A laboratory robot strips used pipette tips under a fork that stands on its deck. Each strip pulls the deck up with 30 N, off to one side, and the deck is only a 6 mm laminate panel. Please design the support that ties this panel to the machine's floor at two points near the fork.

The floor is an 8 mm aluminium plate. Its top face is the datum; the deck's underside lies 104 mm above it. At each point both plates have a 4.5 mm hole on one vertical axis, countersunk on the outer face. Allow for 35 N at one support, pulling or pushing. The space below the deck is dry and holds electrics. We build 100 robots a year, so 200 supports.

The support has to hold the panel down as well as up, so it needs a thread at each end rather than a plain foot. The load is small: 35 N on a 12 mm bar is 35 / 113 = 0.3 MPa. Length and squareness matter more than strength.

It is a 12 mm round aluminium bar, sawn, then faced to 104 mm, so that it neither bows the deck nor leaves a gap. Both ends are alike and it can't be fitted upside down.

Each end has an M4 thread 11 mm deep. A 16 mm countersunk screw through the 8 mm floor and a 14 mm one through the 6 mm deck both reach 8 mm into it, which is two diameters. The bar leaves 4 mm of wall round the thread and a broad ring for the laminate to rest on. Chamfers of 0.4 mm take the burrs off the ends. Inside a dry base the aluminium needs no coating.

The part in CadQuery (millimetres):

```python
"""Deck pillar."""

import cadquery as cq

PITCH = 0.7  # of the M4 thread
END_THREAD = 11  # depth of the M4 thread in each end
DECK_Z = 127
FLOOR_TOP = 23
PILLAR_D = 12
PILLAR_H = DECK_Z - FLOOR_TOP

# A blind tapped hole; its core is drilled two pitches further.
core_d = round(4 - PITCH, 1)
core_depth = END_THREAD + 2 * PITCH

result = (
    cq.Workplane("XY")
    .circle(PILLAR_D / 2)
    .extrude(PILLAR_H)
    .edges("%CIRCLE")
    .chamfer(0.4)
    .faces("<Z")
    .workplane()
    .cboreHole(core_d, 4, END_THREAD, core_depth)
    .faces(">Z")
    .workplane()
    .cboreHole(core_d, 4, END_THREAD, core_depth)
)
```
